Design the sliding toothed bar of a rack-and-pinion steering gear for a light off-road vehicle. Two are needed a year. The datum is the middle of its travel, under the pinion.

- Pinion: module 2, 12 teeth, 20° pressure angle, profile shift +0.4; its axis lies 20.8 mm from the bar's axis.
- The bar slides in two round bronze bushes of 20 mm bore, from 31 to 81 mm on each side. They are slotted to clear teeth.
- Travel is 48 mm each way. It ends when a collar on the bar's end meets the bush's outer face.
- Each collar sits 2 mm over the bar's end. An M10 screw holds it there together with the tie rod's fork, and reaches 19 mm into the bar.
- The pinion pushes with 3.75 kN at most.
- Bellows cover the ends; some dust must be expected.

The bushes call for a round bar, ground to 19.96 mm. Collar faces must stand 81 + 48 = 129 mm out at mid-travel, and each overlaps by 2 mm, so the bar is 262 mm long.

With the pinion 20.8 mm away and shifted by 0.8 mm, the pitch line lies 8 mm above the bar's axis. Twenty tooth gaps span 119 mm between the first and the last, which covers 48 mm each way and the mesh itself.

At the root a tooth is 16.7 mm wide. If one tooth takes all 3.75 kN, it bends to about 230 MPa (form factor 0.48). C45 hardened along the teeth stands that, and resists the dust that gets in.

Each end has an M10 thread 22 mm deep, so the screw clamps before it bottoms. At full load its core sees about 65 MPa. The teeth are milled before hardening and grinding.

The model, in CadQuery:

```python
"""Rack."""

import math
import cadquery as cq

MODULE = 2
RACK_D, RACK_TRAVEL, RACK_GAPS = 20, 48, 20
GEAR_HALF = 55
BUSH_OUT = 26
RACK_STOP_L, RACK_STOP_PILOT = 10, 2
FORK_X = GEAR_HALF + BUSH_OUT + RACK_TRAVEL + RACK_STOP_L
RACK_HALF = FORK_X - RACK_STOP_L + RACK_STOP_PILOT

TAP_DRILL = {3: 2.5, 4: 3.3, 5: 4.2, 6: 5, 8: 6.8, 10: 8.5, 12: 10.2, 16: 14}
TAP_RUN_OUT = 4


def tapped(d, start, depth):
    """A blind thread along +X, and the core hole beyond it."""
    core = TAP_DRILL[d]
    end = depth + TAP_RUN_OUT
    return (
        cq.Workplane("XY", origin=start)
        .polyline([(0, 0), (0, d / 2), (depth, d / 2), (depth, core / 2), (end, core / 2), (end + 0.3 * core, 0)])
        .close()
        .revolve(360, (0, 0, 0), (1, 0, 0))
    )


RACK_PITCH, RACK_FIT, RACK_THREAD, PRESSURE_ANGLE = math.pi * MODULE, RACK_D - 0.04, 22, 20

pitch_line, flank = RACK_D / 2 - MODULE, math.tan(math.radians(PRESSURE_ANGLE))
gap = RACK_PITCH / 4
root, root_y = gap - 1.25 * MODULE * flank, pitch_line - 1.25 * MODULE
tip, tip_y = gap + 1.5 * MODULE * flank, pitch_line + 1.5 * MODULE

tooth_gap = (
    cq.Workplane("XY")
    .polyline([(root, root_y), (tip, tip_y), (-tip, tip_y), (-root, root_y)])
    .close()
    .extrude(RACK_D, both=True)
    .val()
)
tooth_gaps = cq.Workplane("XY").rarray(RACK_PITCH, 1, RACK_GAPS, 1).eachpoint(lambda loc: tooth_gap.moved(loc))

thread = tapped(10, (-RACK_HALF, 0, 0), RACK_THREAD)

rack = (
    cq.Workplane("YZ")
    .workplane(offset=-RACK_HALF)
    .circle(RACK_FIT / 2)
    .extrude(2 * RACK_HALF)
    .cut(tooth_gaps)
    .cut(thread)
    .cut(thread.mirror("YZ"))
)

result = rack
```
